We need the upper shell of a toy robot's head. Datum: the middle of the seam, y rearward, z up.

- Lower shell: 71 mm wide at the seam, from y -23 to 26, corners R10 in front and R15 behind, wall 1.2 mm. At each side half of a round 13 mm ear seat stands out to x ±36.6. Two bosses with pilots for ST2.2 × 6.5 screws end at the seam, at x ±4, y 0. Two fingers rise 2 mm inside its rear wall at x ±12.
- Face plate: 57 × 38.5 mm, corners R12, centred on the seam at the front. Its tongue, 61 mm wide and 14 mm high, lies 3.4 to 4.6 mm behind the front.
- Ear pins: on the x axis, 5.76 mm, seated at x ±36.6. Their 6.9 mm collars sink 0.8 mm, and their barbs catch 8.6 mm in from the seat. Each ear turns by hand.

Solar panels sweep to 31 mm behind the datum. 100,000 a year.

The shell must trap the face plate and both ear pins without slides, so everything that holds them opens at the seam. Ribs form a 1.4 mm groove for the 1.2 mm tongue. The ear pins lie in half-round seats: a 7.2 mm recess outside takes the collar, and a rib inside gives the barb its edge.

It is moulded in ABS with 1.2 mm walls and 1 degree of draft. The rear stays at 26 mm, 5 mm clear of the panels. The sides of the face's opening lean 3 degrees, so that the mould's halves can shut on each other there.

The shell rises 27 mm, with a low crown of 1.3 mm on top. Screws of 6.5 mm cannot reach the bosses from up there, so two 4.5 mm wells run down to 1.2 mm above the seam. The screws then enter the bosses by 5.3 mm. A rib joins the wells.

The hollow under the crown is 41.4 × 21.4 mm, so that the crown's edge is 1.2 to 1.6 mm thick. With a hollow of 39 × 19 mm the edge would be 2.5 to 3 mm thick, over twice the wall, and would sink.

CAD program (build123d, mm):

```python
"""Head top."""

import math
from functools import cache
from build123d import *

WALL = 1.2
RIB = 1.0  # at its tip
DRAFT = 0.6  # degrees
SHUT_OFF = 3  # where the halves of a mould shut on each other
PLAY = 0.1
LEAD_IN = 0.3
HOLE_D = 5.68  # for the ear pins
RECESS_D = 7.2
RECESS_DEPTH = 0.9
PIN_D = 5.76  # the ear pins are slotted and spring 0.08 in
WHEEL_W = 9.6
CLEAR_D = 2.5
WELL_D = 4.5  # round a sunk head
HEAD_W = 71
HEAD_FRONT = 23
HEAD_REAR = 26
HEAD_UP = 27
HEAD_CORNER = (19, 16)  # upper and lower
HEAD_EDGE = (10, 15)  # front and rear
HEAD_DRAFT = 1
CROWN = (44, 24, 1.3)
CROWN_HOLES = [(-4, 0), (4, 0)]
EAR_SEAT_X = 36.6
EAR_SEAT_D = 13
FACE = (57, 38.5, 12)  # width, height, corner
FACE_GAP = 0.1
FACE_SKIRT = 4.6
BACK = Vector(0, 1, 0)
LEAN = math.tan(math.radians(DRAFT))
ON_FLOOR = (Align.CENTER, Align.CENTER, Align.MIN)


def post(places, d, tip, root, mode=Mode.ADD, lean=LEAN):
    """Round bosses or cored holes along z: d across at the tip, wider by their draft at the root."""
    length = abs(root - tip)
    with Locations(*[Location((x, y, tip), (0 if root > tip else 180, 0, 0)) for x, y in places]):
        if lean:
            Cone(d / 2, d / 2 + lean * length, length, align=ON_FLOOR, mode=mode)
        else:
            Cylinder(d / 2, length, align=ON_FLOOR, mode=mode)


def bore(places, d, start, end):
    """Plain holes along z."""
    post(places, d, start, end, Mode.SUBTRACT, 0)


def lead_in(places, d, mouth, way):
    """Chamfers the mouths of holes that open toward way along z."""
    post(places, d - 0.2, mouth - way * (LEAD_IN + 0.1), mouth, Mode.SUBTRACT, 1)


def block(places, size, root, tip, r=0, mode=Mode.ADD, taper=DRAFT):
    """Rounded blocks or pockets along z: of that size at the root, narrower by their draft at the tip."""
    with BuildSketch() as outline:
        RectangleRounded(*size, r) if r else Rectangle(*size)
    solid = extrude(outline.sketch, abs(tip - root), taper=taper, mode=Mode.PRIVATE)
    with Locations(*[Location((x, y, root), (0 if tip > root else 180, 0, 0)) for x, y in places]):
        add(solid, mode=mode)


def rib(places, size, tip, root, mode=Mode.ADD):
    """Ribs along z, of that size at the tip."""
    block(places, [s + 2 * LEAN * abs(tip - root) for s in size], root, tip, mode=mode)


def turned(profile, axis=Axis.Z, mode=Mode.ADD):
    """Revolves a polygon: (radius, z) about z, or (x, radius) about x."""
    with BuildSketch(Plane.XZ if axis == Axis.Z else Plane.XY) as section:
        Polygon(*profile, align=None)
    revolve(section.sketch, axis, mode=mode)


@cache
def head_body(height, inset=0):
    """Half of the head from its seam up, or down for a negative height; with an inset, the room in it."""
    w, top = HEAD_W / 2 - inset, abs(height) - inset
    lean = top * math.tan(math.radians(HEAD_DRAFT))
    with BuildPart() as body:
        with BuildSketch(Plane.XZ.offset(HEAD_FRONT - inset)) as front:
            Polygon((-w, 0), (w, 0), (w - lean, top), (lean - w, top), align=None)
            fillet(front.vertices().group_by(Axis.Y)[-1], HEAD_CORNER[height < 0] - inset)
        extrude(amount=HEAD_FRONT + HEAD_REAR - 2 * inset, dir=BACK)
        draft(body.faces().filter_by(Axis.Y), Plane.XY, HEAD_DRAFT)
        for end, radius in zip((0, -1), HEAD_EDGE):
            fillet([e for e in body.faces().sort_by(Axis.Y)[end].edges() if e.center().Z > 1], radius - inset)
        if height < 0:
            mirror(about=Plane.XY, mode=Mode.REPLACE)
    return body.part


def face_opening(way):
    """The face's notch in the upper (way 1) or lower half."""
    w, h = FACE[0] / 2 + FACE_GAP + 0.35, FACE[1] / 2 + FACE_GAP
    top = w - h * math.tan(math.radians(SHUT_OFF))
    with BuildPart() as notch:
        with BuildSketch(Plane.XZ.offset(HEAD_FRONT - FACE_SKIRT - 2)) as outline:
            Polygon((-w, 0), (w, 0), (top, way * h), (-top, way * h), align=None)
            fillet(outline.vertices().group_by(Axis.Y)[-1 if way > 0 else 0], FACE[2] + FACE_GAP)
        extrude(amount=12, dir=-BACK)
    return notch.part


def head_half(height):
    """What both halves share: the shell, the face's opening and grooves, and the seats of the ear pins."""
    way, front = math.copysign(1, height), -HEAD_FRONT
    groove = (front + FACE_SKIRT - WALL - PLAY, front + FACE_SKIRT + PLAY)
    ear_rib = EAR_SEAT_X - WHEEL_W + RECESS_DEPTH + RIB / 2 + PLAY
    with BuildPart() as ribs:
        cheek = FACE[0] / 2 + 5
        rib([(x, groove[0] - 3) for x in (-cheek, cheek)], (10, 6), 0, height)
        rib([(x, groove[1] + RIB / 2) for x in (-cheek, cheek)], (12, RIB), 0, height)
        rib([(x, 0) for x in (-ear_rib, ear_rib)], (RIB, PIN_D + 4), 0, height)
        add(head_body(height, WALL / 2), mode=Mode.INTERSECT)
    with BuildPart() as half:
        add(head_body(height))
        for side in (-1, 1):
            turned([(side * (HEAD_W / 2 - 1), 0), (side * (HEAD_W / 2 - 1), EAR_SEAT_D / 2 + 0.5), (side * (EAR_SEAT_X - 0.1), EAR_SEAT_D / 2), (side * EAR_SEAT_X, 0)], Axis.X)
        split(bisect_by=Plane.XY, keep=Keep.TOP if way > 0 else Keep.BOTTOM)
        add(head_body(height, WALL), mode=Mode.SUBTRACT)
        add(ribs.part)
        add(face_opening(way), mode=Mode.SUBTRACT)
        Cylinder(HOLE_D / 2, 2 * HEAD_W, rotation=(0, 90, 0), mode=Mode.SUBTRACT)
        with Locations((-EAR_SEAT_X, 0, 0), (EAR_SEAT_X, 0, 0)):
            Cylinder(RECESS_D / 2, 2 * RECESS_DEPTH, rotation=(0, 90, 0), mode=Mode.SUBTRACT)
    return half.part


top = HEAD_UP + CROWN[2]
with BuildPart() as body:
    add(head_half(HEAD_UP))
    with BuildPart() as crown:
        block([(0, 0)], CROWN[:2], HEAD_UP - 1, top, CROWN[1] / 2 - 2, taper=8)
        fillet(crown.faces().sort_by(Axis.Z)[-1].edges(), 0.9)
    block([(0, 0)], [s - 2.6 for s in CROWN[:2]], HEAD_UP - WALL - 1, top - WALL, CROWN[1] / 2 - 4, Mode.SUBTRACT, 10)  # keeps the crown's edge thin, so that it doesn't sink
    post(CROWN_HOLES, WELL_D + 2 * RIB, 0, top - WALL)
    rib([(0, 0)], (3, 2.4), 0, top - WALL)
    post(CROWN_HOLES, WELL_D, WALL, top, Mode.SUBTRACT, 0.009)
    lead_in(CROWN_HOLES, WELL_D + 0.5, top, 1)
    bore(CROWN_HOLES, CLEAR_D, 0, WALL)

result = body.part
```
